To change a pool cleaner's path, the owner presses this button down with a wet finger and slides the handle's end along. Released, it must spring up and lock.

Heights are from the handle's pivot line, depths from the robot's middle.

- Slider, which carries the button: a pocket 13.9 mm wide, depth 148.7 to 159.9, floor at −16.5, open at +16. A 10.7 mm wide notch in its front goes down to +1.4.
- Fixed plate in front, depth 163 to 166: locking notches 10.6 mm wide, closed at +12. They open downward into a long slot that begins at +5.5.
- Spring: 5 mm across, standing on the pocket's floor, 25.5 mm long when locked; it pushes with 3.4 to 7.4 N.
- The handle's foot sweeps past at depth 175.

The handle can push sideways with 100 N. 12,000 a year, in chlorinated water.

The button needs a good guide and a tongue that reaches through the plate, so it is one acetal moulding that slides on its own.

The stem is 13.4 mm wide and 25 mm long. It is wider than the slider's notch, so it can't tip forward out of the pocket, and it is guided over its whole length. It is bored from below for the spring and cored from above, with a 2.4 mm web between for the spring to push on.

The tongue is 10 mm wide and 3.6 mm thick, with its top at +12 against the closed end of the notch. Pressed down by 7 mm, its top is at +5, just below the slot's upper edge, and the slider is free. Sideways, 100 N over 10 × 3.6 mm is 2.8 MPa of shear.

The tongue ends at depth 174, short of the handle's foot. A hollow 1.2 mm deep across its top keeps a wet fingertip from slipping.

The model, in CadQuery:

```python
"""Lock button."""

import math
import cadquery as cq

DRAFT = 0.6  # degrees
PIVOT_Z = 173
SLIDER_LOW = -19
SLIDER_TOP = 16
SLIDER_X = 162.7
BUTTON_W = 10
BUTTON_TOP = 12
BUTTON_T = 3.6
BUTTON_X = 174
FINGER_R = 5
STEM_W, STEM_L, STEM_PLAY = 13.4, 25, 0.5  # the button's stem is wider than its notch, so that it is guided over its whole length
SPRING_D = 5
SPRING_L = 25.5
BODY_X = 147.5
BODY_Z = 15


def slope(degrees):
    return math.tan(math.radians(degrees))


def pad(x, z, width, height, radius, length, draft=DRAFT):
    """A rounded rectangle, centred on (x, 0, z), that narrows away from it."""
    inset = abs(length) * slope(draft)
    near = cq.Sketch().rect(width, height).vertices().fillet(radius)
    far = cq.Sketch().rect(width - 2 * inset, height - 2 * inset).vertices().fillet(radius - inset)
    return (
        cq.Workplane("XY", origin=(x, 0, z))
        .placeSketch(near, far.moved(cq.Location((0, 0, length))))
        .loft(ruled=True)
    )


def wall_x(z):
    """The outside of the body's side wall."""
    return BODY_X - (z - BODY_Z) * slope(DRAFT)


SLIDER_BACK = wall_x(PIVOT_Z + SLIDER_TOP) + 0.25
SLIDER_MID = (SLIDER_BACK + SLIDER_X) / 2
POCKET_X = SLIDER_X - SLIDER_BACK - 5.6  # the slider's pockets, from back to front


def finger_hollow():
    """Across the button's tongue, so that a wet fingertip doesn't roll off."""
    return (
        cq.Workplane("XZ", origin=(BUTTON_X - 4, 0, BUTTON_TOP + FINGER_R - 1.2))
        .circle(FINGER_R)
        .extrude(BUTTON_W, both=True)
    )


depth, top, seat = POCKET_X - STEM_PLAY, SLIDER_TOP - 0.3, SLIDER_LOW + 2.5 + SPRING_L

spring_hole = (
    cq.Workplane("XY", origin=(SLIDER_MID, 0, top - STEM_L))
    .circle((SPRING_D + 0.8) / 2)
    .extrude(seat - (top - STEM_L), taper=DRAFT)
)

result = (
    pad(SLIDER_MID, BUTTON_TOP, depth, STEM_W, 0.6, top - BUTTON_TOP)
    .union(pad(SLIDER_MID, BUTTON_TOP, depth, STEM_W, 0.6, top - STEM_L - BUTTON_TOP))
    .union(pad((SLIDER_MID + BUTTON_X) / 2, BUTTON_TOP, BUTTON_X - SLIDER_MID, BUTTON_W, 2, -BUTTON_T))
    .cut(spring_hole)
    .cut(pad(SLIDER_MID, top, depth - 4.6, STEM_W - 4.6, 1, seat + 2.4 - top))
    .cut(finger_hollow())
)
```
